This housing closes a robot joint's motor at the rear, holds the rotor's rear bearing and sheds heat; 1,500 a year. Measured rearward from its front face, it meets an 80 mm plate with a 69.98 mm spigot, M2.5 threads every 90° from 0° on a 74 mm circle, and holes for 2.5 mm dowels at 135, 225 and 315° on 75 mm. A 68 mm rotor turns inside up to 16.2 mm, and its 15 × 4 bearing lies from 17.2 to 21.2. Motor leads in a trough 11.6 mm wide pass at 45°, out to radius 37.8, and turn in to a circuit board at 23.8. In line with the M2.5 threads, M2 screws hold the board on 39 mm and a 57 mm cover, seated at 21.2, on 52. A link may bolt there with eight M3 screws on 74 mm from 22.5°, bringing 55.9 N m. The cover has a 45 mm bore and, at 225°, a flat 24.5 mm from the axis; a 2.5 mm pin in the housing stands before the flat, so that the cover seats one way only. Dust must stay out.

The rotor's bearing, the spigot and the cover all want round seats, so this is a cup turned from 6061, then milled and anodised black. A 70 mm bore leaves 1 mm round the rotor and a 5 mm wall. Forty-eight round-bottomed grooves, 3 wide and 17 long, make the fins. They are 2.5 deep and leave 2.5 mm of wall, except in line with the rear M3 threads, where they are only 1.2 deep because full depth would cut into the thread. At 45° the wall has no grooves, as the lead channel runs inside it. Mounted from the rear, the housing passes its torque to three dowels: 55.9 / (3 × 0.0375) = 500 N each. In three quarters of the rear wall, 1 mm panels between 7 mm spokes keep it closed with little mass; the leads' quarter stays solid round their window, which is sealed with silicone once the leads are through. The bearing stops on a lip, and the board touches only four pads.

The model, in CadQuery:

```python
"""Finned housing, built along z from its front face toward the rear.

A station (..._AT) is a depth behind the front of the joint's output flange; this housing's front face, z = 0, lies at FINS_AT.
"""

import cadquery as cq
from math import atan, cos, degrees, floor, hypot, radians, sin, tan

EDGE = 0.3  # lead-in and edge chamfer
PRESS = 0.02  # interference of h6 pins
SLIP = 0.04  # play of the board's pads in the cover's bore, which they centre
PITCH = {2: 0.4, 2.5: 0.45, 3: 0.5, 4: 0.7}  # ISO metric coarse
CLEARANCE = {2: 2.2, 2.5: 2.7, 4: 4.3}  # ISO 273 fine
MOUTH = 0.2  # countersink at tapped and reamed holes
DRILL_POINT = 118
SEAT_RUN_OUT = 0.5  # a reamer stops so far over a flat floor; the pin's chamfer enters the step
FINS_AT = 35.3
REAR_AT = 56.5
END_AT = 67.5
BODY_D = 80

ROTOR_BEARING_D, ROTOR_BEARING_W = 15, 4  # 6700-2RS; C3, for its aluminium journal
LUGS = 8
LUG_ANGLE = 180 / LUGS
NOTCH_W = 5.5
DOWEL_D = 2.5
DOWEL_L = 10
DOWEL_ROOM = 1
MOUNT_TAP = 3
MOUNT_R = 37
ROTOR_LIP_D = 13
FINNED_L = REAR_AT - FINS_AT
GROOVE_W, GROOVE_L, GROOVE_DEPTH, GROOVE_FLARE = 3, 17, 2.5, 30
GROOVE_FIRST, GROOVE_PITCH, GROOVES = 7.5, 5, 6
SHALLOW_DEPTH = 1.2  # the groove that lies over a rear mounting thread
HOUSING_SCREW = 2.5
HOUSING_SCREWS = 4
HOUSING_NOTCH_DEPTH = 3
MOTOR_ROOM_D, REAR_WALL_AT = 70, 52.5
REAR_TAP_DEPTH = 4.5
HOUSING_DOWEL_R, HOUSING_DOWEL_OUT = 37.5, 3  # carry the peak torque when it is mounted by the rear
POCKET_R, POCKET_W, POCKET_DEPTH, LONG_POCKET, SHORT_POCKET = 33.5, 7, 1.5, (32.5, 57.5), (11.5, 13.5)
PANEL_R, PANEL_T, SPOKE_W, WINDOW_FILLET = (10.5, 22.6), 1, 7, 3  # thin panels close the motor between the rear wall's spokes
REAR_BOSS_D, REAR_BOSS_AT, PAD_BORE, PAD_W = 19, 57.5, 34, 4.5  # the board rests on four pads, and touches nothing else
KEY_PIN_D, KEY_PIN_L, KEY_PIN_OUT, KEY_PIN_R = 2.5, 6, 3, 27.3  # stands before the cover's flat, so that it seats one way only
LEAD_ANGLE = 45  # the leads run inside one of the wide lands
CHANNEL_W, CHANNEL_R, CHANNEL_FILLET, CHANNEL_END_AT, LEAD_WINDOW_R = 12, 38, 2.6, 55.4, (20.2, 26.7)
BOARD_AT = 59.1
BOARD_SCREW = 2
BOARD_SCREW_R = 19.5
DRIVER_TAP_DEPTH = 4
COVER_D = 57
COVER_BORE = 45
COVER_SCREW = 2
COVER_SCREW_R = 26


def polar(r, angle):
    return r * cos(radians(angle)), r * sin(radians(angle))


def turned(angle, r):
    """The place at radius r, turned about z by the angle."""
    return cq.Location((0, 0, 0), (0, 0, 1), angle) * cq.Location((r, 0, 0))


def spaced(count, first=0):
    return [first + k * 360 / count for k in range(count)]


def half_section(outside, inside):
    """The (radius, z) points round a turned shape, with its chamfers cut."""
    corners = outside + inside[::-1]
    points = []
    for k, (d, z, *chamfer_size) in enumerate(corners):
        here = cq.Vector(d / 2, z)
        for d2, z2, *_ in (corners[k - 1], corners[(k + 1) % len(corners)]) if chamfer_size else ():
            points.append((here + (cq.Vector(d2 / 2, z2) - here).normalized() * chamfer_size[0]).toTuple()[:2])
        if not chamfer_size:
            points.append((d / 2, z))
    return points


def turned_shape(outside, inside):
    return cq.Workplane("XZ").polyline(half_section(outside, inside)).close().revolve(360, (0, 0, 0), (0, 1, 0))


def tap_drill(thread, depth):
    """Diameter and full-size depth of the hole under a blind thread."""
    return thread - PITCH[thread], depth + 2 * PITCH[thread]


def drill_tip(d):
    return d / 2 / tan(radians(DRILL_POINT / 2))


def bored(d, depth, core=None):
    """The room of a countersunk hole from z = 0 toward +z; core is the drilled hole that goes on under it."""
    corners = [(d + 2 * MOUTH, 0), (d, MOUTH), (d, depth)]
    end = depth
    if core:
        corners += [(core[0], depth), core]
        end = core[1] + drill_tip(core[0])
    return turned_shape(corners, [(0, 0), (0, end)])


def seat_drill(d):
    return floor(10 * d - 0.5) / 10


def pin_seat(d, depth):
    """The room of a reamed hole with a flat floor, on which a pin stops."""
    return bored(d, depth - SEAT_RUN_OUT).union(cq.Workplane().circle(seat_drill(d) / 2).extrude(depth))


def tapped(thread, depth):
    return bored(thread, depth, tap_drill(thread, depth))


def holes_at(hole, radius, angles, z=0, from_rear=False):
    if from_rear:
        hole = hole.rotate((0, 0, 0), (1, 0, 0), 180)
    return (
        cq.Workplane(origin=(0, 0, z))
        .pushPoints([polar(radius, a) for a in angles])
        .eachpoint(lambda place: hole.val().moved(place), True)
    )


def open_notch(radius, width, angles):
    """Round a screw and on outward: a counterbore that runs out through the rim, or a pad."""
    return cq.Sketch().push([turned(a, radius + width / 2) for a in angles]).slot(width, width)


def arc_slots(radius, width, spans, z):
    inner, outer = radius - width / 2, radius + width / 2
    tip_r, tip = hypot(radius, width / 2), degrees(atan(width / 2 / radius))
    slots = cq.Workplane(origin=(0, 0, z))
    for start, end in spans:
        middle = (start + end) / 2
        slots = (
            slots.moveTo(*polar(outer, start))
            .threePointArc(polar(outer, middle), polar(outer, end))
            .threePointArc(polar(tip_r, end + tip), polar(inner, end))
            .threePointArc(polar(inner, middle), polar(inner, start))
            .threePointArc(polar(tip_r, start - tip), polar(outer, start))
            .close()
        )
    return slots


def spoked_windows(radii, spokes, spoke_w):
    return (
        cq.Sketch()
        .circle(radii[1])
        .circle(radii[0], mode="s")
        .parray(radii[1] / 2, 0, 360, spokes)
        .rect(radii[1] + 1, spoke_w, mode="s")
        .reset()
    )


def lead_way(start, end, depth):
    """The leads' channel between two radii."""
    return (
        cq.Workplane()
        .center((start + end) / 2, 0)
        .rect(end - start, CHANNEL_W)
        .extrude(depth)
        .edges("|Z")
        .fillet(CHANNEL_FILLET)
        .rotate((0, 0, 0), (0, 0, 1), LEAD_ANGLE)
    )


LUG_ANGLES, SCREW_ANGLES = spaced(LUGS, LUG_ANGLE), spaced(HOUSING_SCREWS)
HOUSING_DOWEL_ANGLES = spaced(HOUSING_SCREWS, LEAD_ANGLE)[1:]
PORT_ANGLE = LEAD_ANGLE + 180


def behind(front, corners):
    """Corners given by their stations, for a piece whose front face lies at front."""
    return [(d, at - front, *rest) for d, at, *rest in corners]


PAD_D = COVER_BORE - SLIP
REAR_SEAT_AT = REAR_WALL_AT + ROTOR_BEARING_W
FINNED = (
    behind(FINS_AT, [(BODY_D, FINS_AT, EDGE), (BODY_D, REAR_AT, EDGE), (PAD_D, REAR_AT), (PAD_D, BOARD_AT, EDGE)]),
    behind(FINS_AT, [
        (MOTOR_ROOM_D, FINS_AT, 0.2), (MOTOR_ROOM_D, REAR_WALL_AT), (ROTOR_BEARING_D, REAR_WALL_AT, EDGE), (ROTOR_BEARING_D, REAR_SEAT_AT),
        (ROTOR_LIP_D, REAR_SEAT_AT), (ROTOR_LIP_D, REAR_BOSS_AT), (PAD_BORE, REAR_BOSS_AT), (PAD_BORE, BOARD_AT)]),
)
WALL_DOWEL_DEPTH, KEY_PIN_DEPTH = DOWEL_L - HOUSING_DOWEL_OUT, KEY_PIN_L - KEY_PIN_OUT + EDGE
WALL_DOWEL_CORE = DOWEL_D - 0.2, WALL_DOWEL_DEPTH + DOWEL_ROOM
GROOVE_ANGLES = [GROOVE_FIRST + k * GROOVE_PITCH for k in range(GROOVES)]
LONG_POCKETS = [(a + LONG_POCKET[0], a + LONG_POCKET[1]) for a in SCREW_ANGLES[1:]]
SHORT_POCKETS = [sorted((a + side * SHORT_POCKET[0], a + side * SHORT_POCKET[1])) for a in SCREW_ANGLES for side in (-1, 1)]


def grooves():
    """The twelve grooves of a quarter: angle, radius of the round bottom's centre, and the flare of the wall beside a land."""
    flares = {GROOVE_ANGLES[0]: -GROOVE_FLARE, GROOVE_ANGLES[-1]: GROOVE_FLARE}
    group = [(a, BODY_D / 2 + GROOVE_W / 2 - (SHALLOW_DEPTH if a == LUG_ANGLE else GROOVE_DEPTH), flares.get(a, 0)) for a in GROOVE_ANGLES]
    return group + [(2 * LEAD_ANGLE - a, r, -flare) for a, r, flare in group[::-1]]


housing = turned_shape(*FINNED)

groove_places = [
    turned(angle + a, radius) * turned(way, GROOVE_W / 2)
    for angle, radius, flare in grooves()
    for a in SCREW_ANGLES
    for way in {0, flare}
]
groove_sketch = cq.Sketch().push(groove_places).slot(GROOVE_W, GROOVE_W).clean()
housing = housing.cut(cq.Workplane().placeSketch(groove_sketch).extrude(GROOVE_L))

rear = cq.Workplane(origin=(0, 0, FINNED_L))
housing = housing.cut(rear.placeSketch(open_notch(MOUNT_R, NOTCH_W, SCREW_ANGLES)).extrude(-HOUSING_NOTCH_DEPTH))
housing = housing.cut(
    cq.Workplane()
    .pushPoints([polar(MOUNT_R, a) for a in SCREW_ANGLES])
    .circle(CLEARANCE[HOUSING_SCREW] / 2)
    .extrude(FINNED_L)
)
housing = housing.cut(holes_at(bored(DOWEL_D - PRESS, WALL_DOWEL_DEPTH, WALL_DOWEL_CORE), HOUSING_DOWEL_R, HOUSING_DOWEL_ANGLES))
housing = housing.cut(arc_slots(POCKET_R, POCKET_W, LONG_POCKETS + SHORT_POCKETS, FINNED_L).extrude(-POCKET_DEPTH))

# leaves the board's pads and the bearing's boss
pads = (
    cq.Workplane(origin=(0, 0, FINNED_L))
    .placeSketch(open_notch(BOARD_SCREW_R, PAD_W, SCREW_ANGLES))
    .extrude(BOARD_AT - REAR_AT)
)
housing = housing.cut(
    cq.Workplane(origin=(0, 0, FINNED_L))
    .circle(COVER_D / 2)
    .circle(REAR_BOSS_D / 2)
    .extrude(BOARD_AT - REAR_AT)
    .cut(pads)
)

# the leads' quarter stays solid
windows = (
    spoked_windows(PANEL_R, HOUSING_SCREWS, SPOKE_W)
    .push([(COVER_D / 2, COVER_D / 2)])
    .rect(COVER_D, COVER_D, mode="s")
    .reset()
)
housing = housing.cut(
    cq.Workplane(origin=(0, 0, REAR_WALL_AT + PANEL_T - FINS_AT))
    .placeSketch(windows)
    .extrude(BOARD_AT - REAR_WALL_AT)
    .edges("|Z")
    .fillet(WINDOW_FILLET)
)
housing = housing.cut(lead_way(LEAD_WINDOW_R[0], CHANNEL_R, CHANNEL_END_AT - FINS_AT))
housing = housing.cut(lead_way(*LEAD_WINDOW_R, END_AT))

housing = housing.cut(holes_at(pin_seat(KEY_PIN_D - PRESS, KEY_PIN_DEPTH), KEY_PIN_R, [PORT_ANGLE], FINNED_L, from_rear=True))
housing = housing.cut(holes_at(tapped(MOUNT_TAP, REAR_TAP_DEPTH), MOUNT_R, LUG_ANGLES, FINNED_L, from_rear=True))
housing = housing.cut(holes_at(tapped(BOARD_SCREW, DRIVER_TAP_DEPTH), BOARD_SCREW_R, SCREW_ANGLES, BOARD_AT - FINS_AT, from_rear=True))
housing = housing.cut(holes_at(bored(COVER_SCREW, REAR_AT - REAR_WALL_AT), COVER_SCREW_R, SCREW_ANGLES, FINNED_L, from_rear=True))

result = housing
```
